A mains transformer weighing a little over 1 kg stands on the sheet floor of a portable laboratory machine and must stay put when the machine is carried or set down hard. Its laminated core is 78 mm long, 65 mm high and 30 mm thick, with 2 mm radii on its two upper corners, and the windings bulge out beyond both of its broad faces; the floor has two M4 threads, 48 mm either side of the core's middle along its length, for screws with 8 mm heads. The machine is built 200 times a year with one transformer each.

With its underside on the floor, the core has only its ends and top free of windings, so a strap over them holds the transformer without touching the coils. I cut it by laser from 1.5 mm galvanised sheet and fold it four times: two feet and two shoulders.

The strap is 30 mm wide, the same as the core, and stays between the bulging windings. Inside, it measures 78.3 mm, 0.15 mm a side over the core, and 65 mm high, so the feet reach the floor as the top meets the core. The shoulders' 1.5 mm inside radius clears the core's 2 mm corners.

Each foot ends 54 mm from the middle and has a 5 mm hole at 48 mm. That leaves the screw head almost 2 mm clear of the bend. The holes' 1 mm of play over M4 takes up the error of four folds. With an end wall against each end of the core, the transformer can't slide along its length. Across it, the transformer's baked varnish bonds core and strap.

The part in FreeCAD (millimetres):

```python
"""Transformer clamp."""

import math

import FreeCAD as App
import Part
from FreeCAD import Vector

SHEET, BEND_R = 1.5, 1.5
TIP_R = 2
LIMB = 13
STACK = 30
CORE_W = 6 * LIMB
CORE_H = 5 * LIMB
STRAP_FOOT, STRAP_PITCH = 15, 96


def folded(corners, radius=BEND_R, thickness=SHEET):
    """The section of sheet with square folds; corners run along one face, with the metal on their left."""
    points = [Vector(0, y, z) for y, z in corners]
    ways = [(b - a).normalize() for a, b in zip(points, points[1:])]
    lefts = [Vector(0, -way.z, way.y) * thickness for way in ways]
    others = [p + a + b for p, a, b in zip(points, [Vector(), *lefts], [*lefts, Vector()])]
    others.reverse()
    edges = []
    for line, following in ((points, others), (others, points)):
        start = line[0]
        for before, corner, after in zip(line, line[1:], line[2:]):
            a, b = (corner - before).normalize(), (after - corner).normalize()
            r = radius + thickness if a.cross(b).x > 0 else radius
            first, last = corner - a * r, corner + b * r
            middle = corner + (b - a) * (r * (1 - math.sqrt(0.5)))
            edges.append(Part.LineSegment(start, first).toShape())
            edges.append(Part.Arc(first, middle, last).toShape())
            start = last
        edges.append(Part.LineSegment(start, line[-1]).toShape())
        edges.append(Part.LineSegment(line[-1], following[0]).toShape())
    return Part.Face(Part.Wire(edges))


def tips(edges, at, thickness=SHEET):
    """The edges through the sheet at the corners of a flange that ends there."""
    return [e for e in edges if abs(e.CenterOfMass.y - at) < 0.01 and abs(e.Length - thickness) < 0.01]


half, toe = CORE_W / 2 + 0.15, CORE_W / 2 + STRAP_FOOT
section = folded([(-toe, 0), (-half, 0), (-half, CORE_H), (half, CORE_H), (half, 0), (toe, 0)])
clamp = section.translated(Vector(-STACK / 2, 0, 0)).extrude(Vector(STACK, 0, 0))
clamp = clamp.makeFillet(TIP_R, tips(clamp.Edges, toe) + tips(clamp.Edges, -toe))
for y in (-STRAP_PITCH / 2, STRAP_PITCH / 2):
    clamp = clamp.cut(Part.makeCylinder(2.5, SHEET + 2, Vector(0, y, -1)))

result = clamp
Part.show(result)
```
